A tagging gun's drive lever sweeps to and fro. This bar picks up only the ends of that sweep and works the rocker that feeds the fastener strip.

Datum: x back from the gun's nose; z = 0 on the lever's middle plane. The bar slides along x.

- Channel: 7.2 mm wide, x 35.2 to 97.5, open at the front, floor at z -4.3; a stop rib ends at x 31.05, its top at z -1.9
- Lever, 3 mm thick, crossing the bar's centre line: front edge at x 46.2 when squeezed, its lower end leaning 14° rearward; rear edge at x 90.4 at rest, leaning 24° forward
- Travel: 4.6 mm, stopping 0.15 mm short of the rib
- Rocker: rear face to push at x 29.85, z -3.4 to -0.8; free for 1.3 mm, then pushed 3.3 mm
- Return pull: through a 1 mm wire at z 0.5, with a 2 mm spring seated at x 37.6, up to 2.4 N
- 100,000 a year

The forces are a few newtons, so this is a matter of timing and low friction: moulded acetal, with no separate pins.

The body is a plate 61.2 mm long, 6.8 mm wide and 2.5 mm thick, with 0.2 mm of play each side in the channel. Two 3.6 mm studs stand up beside the lever, 13.0 and 56.6 mm from the nose. The lever meets one only near each end of its sweep, so the bar rests in between. Being round, the studs accept the lever's changing lean.

A tongue 1.2 mm thick reaches 4.65 mm ahead of the nose. It passes 0.2 mm above the stop rib and leaves the 1.3 mm of free travel before it pushes the rocker. The full-depth nose behind it is what the rib would stop.

A fork 1.8 mm long at the nose carries the wire in a 1.15 mm slot. Its rear face seats the spring. The slot is open at the top, so the wire is simply laid in.

The part in OpenSCAD (millimetres):

```openscad
// Feed bar. Its origin is its nose.

$fn = 96;

HALF = 10;
RIB = 1.2;
PLAY = 0.2;
STROKE = 42;
LEVER_PIN = [65, -45];
LINK_PIN = [84, -47];
SLIDER_AT = [90, 0];
EYE_R = 4;
BOSS_R = 8.5;
LEVER_T = 3;
SLIDER_NOSE = 12;
SLIDER_TAIL = 7;
END_ROOM = 0.8;
RUN = 0.15;
GATE_ROOM = 0.5;  // for the stub that a gate leaves
FEED = 3.3;
OVERRUN = 1.3;
BAR_Y = -9;
BAR_W = 6.8;
BAR_T = 2.5;
STUD_D = 3.6;
FORK = 1.8;
WIRE_D = 1;
WIRE_Z = 0.5;
ROCKER_X = 26;
ROCKER_EYE = 4.4;
eps = 0.01;

function heading(a, b) = atan2(b[1] - a[1], b[0] - a[0]);

ARM = norm(SLIDER_AT - LEVER_PIN);
LINK = norm(LINK_PIN - LEVER_PIN);
SLIDER_END = [SLIDER_AT[0] - STROKE, 0];
REACH = norm(LINK_PIN - SLIDER_END);
ARM_REST = heading(SLIDER_AT, LEVER_PIN);
ARM_END = heading(SLIDER_END, LINK_PIN) - acos((ARM * ARM + REACH * REACH - LINK * LINK) / (2 * ARM * REACH));
FLANK = asin((BOSS_R - EYE_R) / ARM);

// Where a stud touches the lever's flank: slider position, flank angle, side
function stud_x(x, a, side) = x + BAR_Y / tan(a) - side * (EYE_R + STUD_D / 2 + RUN / 2) / sin(a);

STUDS = [
    stud_x(SLIDER_END[0] + FEED + OVERRUN, ARM_END - FLANK, -1),
    stud_x(SLIDER_AT[0], ARM_REST + FLANK, 1)
];
CHANNEL = [SLIDER_END[0] - SLIDER_NOSE - END_ROOM, SLIDER_AT[0] + SLIDER_TAIL + GATE_ROOM];
RAIL_Z = LEVER_T / 2 + PLAY;
WIRE_X = ROCKER_X + FEED / 2;
FEED_STOP = [WIRE_X + ROCKER_EYE / 2, WIRE_X + ROCKER_EYE / 2 + RIB];  // one rib stops the rocker at rest, and the bar only if it runs on past full squeeze
BAR_NOSE = FEED_STOP[1] + FEED + OVERRUN + RUN;

tail = CHANNEL[1] - GATE_ROOM - BAR_NOSE;
gap = (WIRE_D + RUN) / 2;

// A box from x0 to x1 and z0 to z1, centred across the bar.
module block(x0, x1, width, z0, z1) {
    translate([x0, -width / 2, z0])
        cube([x1 - x0, width, z1 - z0]);
}

module feed_bar() {
    translate([0, -BAR_W / 2, -RAIL_Z - BAR_T])
        linear_extrude(height = BAR_T)
            offset(r = 1) offset(delta = -1)
                square([tail, BAR_W]);
}

module studs() {
    for (x = STUDS)
        translate([x - BAR_NOSE, 0, -RAIL_Z - eps])
            cylinder(d = STUD_D, h = RAIL_Z + LEVER_T / 2 + eps);
}

// a fork carries the wire and seats its spring
module fork() {
    block(0, FORK, 2 * (gap + RIB), -RAIL_Z - eps, LEVER_T / 2);
}

module tongue() {
    block(FEED_STOP[0] + OVERRUN - BAR_NOSE, eps, 2 * (gap + RIB), -RAIL_Z, RIB - RAIL_Z);
}

module slot() {
    block(-eps, FORK + eps, 2 * gap, WIRE_Z - gap, HALF);
}

difference() {
    union() {
        feed_bar();
        studs();
        fork();
        tongue();
    }
    slot();
}
```
